Needed 120 times a year, this shaft carries one steering fin of an underwater vehicle and turns it through ±30°. Distances run outward from the face that meets the gear: there a gear cup is centred on Ø16 and held by eight M5 on Ø24 (from 22.5°), and an M4 sensor rod enters on the axis. A Ø6 stop pin points aft at 15.5 mm; two 25 × 52 × 15 bearings stand from 23 to 53 mm under an M25 × 1.5 lock nut 7 mm thick; two seals for a 22 mm shaft sit at 65 and 75 mm, with sea water at 2 MPa beyond. The fin has a Ø20 bore, which begins at 98 mm, and a plate at 223 mm that grips a wedge 12 thick there and 12 high, flanks at 5° and parallel to the pin, drawn up by an M6 screw. The fin pushes sideways with 220 N at 172 mm; a jam brings 60 N m.

Bearings, nut and seals all go on from the outer end, so the diameters step down outward: a Ø36 collar at the gear, Ø25 for bearings and thread, Ø22 for the seals, Ø20 in the fin. The bearings then pass over the seal land without touching it.

The shaft is turned from 316 for sea water. Seats, pilot and seal land are ground, since they must share one axis.

Bending is mild. At the start of the seal land it is 220 × 111 = 24,400 N mm on 1,040 mm³, or 23 MPa.

The wedge is milled, with rounded run-outs at its foot. That foot, a Ø20 round with two flats 12 mm apart, is the weak section: in a jam it sees roughly 1.55 × 60,000 / 10³ = 93 MPa of shear, where 1.55 is the factor for flats cut 0.4 of the radius deep. The M6 hole on its axis adds a few per cent. 316 yields in shear at about 0.58 × 205 = 118 MPa, so the foot stays some 20 MPa under.

The collar gives the gear's M5 screws room and the inner bearing its shoulder. It also holds the pressed-in stop pin.

The part in CadQuery (millimetres):

```python
"""Fin shaft. Z = 0 is the face that meets the gear; Z points outward and X aft.

Heights such as BEARING_LOW and FIN_TIP count from the hull's axis, where the gear's face lies at GEAR_AT.
"""

import math
import cadquery as cq

PITCH = {3: 0.5, 4: 0.7, 5: 0.8, 6: 1, 8: 1.25, 10: 1.5}
TAP_DRILL = {3: 2.5, 4: 3.3, 5: 4.2, 6: 5, 8: 6.8, 10: 8.5}
THREAD_DEPTH = {size: 2 * size + 2 * pitch for size, pitch in PITCH.items()}
DRILL_POINT = 140
EDGE = 0.5
SLIP = 0.02
CLOSE = 0.004
BOND = 0.03
TIGHT = 0.003
FIN_BEARING = (25, 52, 15, 36.1)


def point_length(d, angle=DRILL_POINT):
    return d / 2 / math.tan(math.radians(angle / 2))


FIN_TIP = 377
TIP_SINK = 1
TIP_THICK = 25
TIP_CENTRE_SCREW = 6
TIP_THREAD = 12
TONGUE, TONGUE_H, TONGUE_TAPER, TONGUE_DRAW, RUN_OUT = 12, 12, 5, 1.5, 4  # thickness at the pocket's mouth, height, angle of a flank, flank to spare at each end
TIP_FLOOR = FIN_TIP - TIP_SINK - TIP_THICK
STOCK_D = 20
THRUST_RING_TOP = 226
BEARING_LOW = 151
BEARING_TOP = BEARING_LOW + 2 * FIN_BEARING[2]
FIN_JOURNAL_R = FIN_BEARING[0] / 2
BEARING_NUT = (38, 32, 7)
NUT_TOP = BEARING_TOP + BEARING_NUT[2]
SEAL_R, SEAL_LAND_AT = 11, NUT_TOP + 0.5  # bearings and nut pass freely over the seal land
GEAR_AT = 128
COLLAR_R = 18
FLEX_PILOT_R = 8
FLEX_PILOT = 2.5
FLEX_BOLTS = (5, 12, 8, 22.5)  # thread size, radius, number of holes and the angle of the first
FLEX_THREAD = 8.5
BEARING_RELIEF = (BEARING_TOP - 0.75 - GEAR_AT, 2.5, FIN_JOURNAL_R - 1.15)  # middle, width, radius
STOP_PIN_HOLE = 5.97
STOP_PIN_FROM = 2
STOP_PIN_AT = 143.5
ROD_THREAD = 4
FIN_SHAFT_L = TIP_FLOOR + TONGUE_H - GEAR_AT
FIN_SHAFT_OUTLINE = [
    (0, -FLEX_PILOT), (FLEX_PILOT_R - CLOSE, -FLEX_PILOT), (FLEX_PILOT_R - CLOSE, 0), (COLLAR_R, 0), (COLLAR_R, BEARING_LOW - GEAR_AT),
    (FIN_JOURNAL_R + TIGHT, BEARING_LOW - GEAR_AT), (FIN_JOURNAL_R + TIGHT, BEARING_TOP - 1 - GEAR_AT), (FIN_JOURNAL_R, BEARING_TOP - GEAR_AT),
    (FIN_JOURNAL_R, NUT_TOP - 1 - GEAR_AT), (SEAL_R - SLIP, SEAL_LAND_AT - GEAR_AT),
    (SEAL_R - SLIP, THRUST_RING_TOP - 6 - GEAR_AT), (STOCK_D / 2 - BOND, THRUST_RING_TOP - 1 - GEAR_AT), (STOCK_D / 2 - BOND, FIN_SHAFT_L), (0, FIN_SHAFT_L)]


def turned(outline):
    """An outline of radii and heights, revolved about Z."""
    return cq.Workplane("XZ").polyline(outline).close().revolve(360, (0, 0), (0, 1))


def drilled(d, depth):
    """The cut of a drill that enters at the origin and runs up Z."""
    return turned([(0, 0), (d / 2, 0), (d / 2, depth), (0, depth + point_length(d))])


def tapped(size, depth=None):
    depth = depth or THREAD_DEPTH[size]
    thread = cq.Workplane("XY").circle(size / 2).extrude(depth)
    return drilled(TAP_DRILL[size], depth + 2 * PITCH[size]).union(thread)


shaft = turned(FIN_SHAFT_OUTLINE)
shaft = shaft.faces("<Z or >Z").edges().chamfer(EDGE)
shaft = shaft.edges(cq.selectors.RadiusNthSelector(-1)).chamfer(EDGE)  # both rims of the collar

middle, width, relief_r = BEARING_RELIEF
shaft = shaft.cut(
    cq.Workplane("XY", origin=(0, 0, middle - width / 2))
    .circle(FIN_JOURNAL_R + 1)
    .circle(relief_r)
    .extrude(width)
)

# The wedge that drives the tip plate
flank = (
    cq.Workplane("YZ", origin=(0, TONGUE / 2, TIP_FLOOR - GEAR_AT))
    .transformed(rotate=(0, 0, TONGUE_TAPER))
    .center(STOCK_D / 2, TONGUE_H - TONGUE_DRAW - RUN_OUT)
    .rect(STOCK_D, 2 * TONGUE_H)
    .extrude(STOCK_D, both=True)
    .edges("|X")
    .fillet(RUN_OUT)
)
shaft = shaft.cut(flank).cut(flank.rotate((0, 0, 0), (0, 0, 1), 180))

tip_hole = tapped(TIP_CENTRE_SCREW, TIP_THREAD).rotate((0, 0, 0), (1, 0, 0), 180)
shaft = shaft.cut(tip_hole.translate((0, 0, FIN_SHAFT_L)))

flex_size, flex_r, flex_count, flex_first = FLEX_BOLTS
flex_hole = tapped(flex_size, FLEX_THREAD).val()
shaft = shaft.cut(
    cq.Workplane("XY")
    .polarArray(flex_r, flex_first, 360, flex_count)
    .eachpoint(lambda loc: flex_hole.moved(loc), True)
)

shaft = shaft.cut(tapped(ROD_THREAD).translate((0, 0, -FLEX_PILOT)))

# The stop pin's hole, drilled from 1 mm outside the collar
pin_hole = drilled(STOP_PIN_HOLE, COLLAR_R - STOP_PIN_FROM + 2).rotate((0, 0, 0), (0, 1, 0), -90)
shaft = shaft.cut(pin_hole.translate((COLLAR_R + 1, 0, STOP_PIN_AT - GEAR_AT)))

result = shaft
```
